Two spray heads ride high on a tracked robot, and one piece has to carry both. From the robot's middle and the floor, it stands on two feet 155 mm to either side, with their tops 377 mm up. Each foot has a 17 mm hole through it, centred under the leg. The heads' pivot bosses, 24 mm across, join its rear face 150 mm either side at 1,132 mm; a thin bar braces it at 850 mm. It may be up to 1,400 mm high. The heads are light, but staff will grab the top and pull, so allow 200 N there, forward or back. Hoses and leads are clipped along it, and it is wet with spray liquid much of the time. We'll need 60 a year.

The two feet are 310 mm apart, so a half circle of 155 mm radius joins the legs in a single bend. That is nearly eight tube diameters, gentle enough to keep the tube round. With the arc's centre at 1,080 mm, the bosses land within 4 mm of the tube's centre line, and the top comes to 1,245 mm.

The pull decides the tube. 200 N at 858 mm above the feet is 172 N m, or 86 for each leg. A 20 × 2 mm tube has a section modulus of 464 mm³ and sees 185 MPa, about half the yield of S355. At 16 × 2 mm it would be 312 MPa, too near the limit for something people grab.

It takes about 1.9 m of tube and weighs 1.7 kg. I leave it undrilled, so no hole weakens the legs or lets spray in from above. Both ends stay open over the feet's holes, which vent the tube while it is welded. Liquid can creep in under the feet, so the bore needs cavity wax, sprayed in through those holes after painting.

The model, in CadQuery:

```python
"""Hoop. Drawn about the centre of its arc."""

import cadquery as cq

DECK_Z = 298
BASE_H = 72
TRAY_Z = DECK_Z + BASE_H
TRAY_T = 1.2
FLOOR = TRAY_Z + TRAY_T
HOOP_R = 155
HOOP_D = 20
HOOP_Z = 1080
HOOP_WALL = 2
FOOT_T = 6
HOOP_FOOT = FLOOR + FOOT_T

leg = HOOP_Z - HOOP_FOOT
path = (
    cq.Workplane("XZ")
    .moveTo(-HOOP_R, -leg)
    .lineTo(-HOOP_R, 0)
    .threePointArc((0, HOOP_R), (HOOP_R, 0))
    .lineTo(HOOP_R, -leg)
)
hoop = (
    cq.Workplane("XY", origin=(-HOOP_R, 0, -leg))
    .circle(HOOP_D / 2)
    .circle(HOOP_D / 2 - HOOP_WALL)
    .sweep(path)
)

result = hoop
```
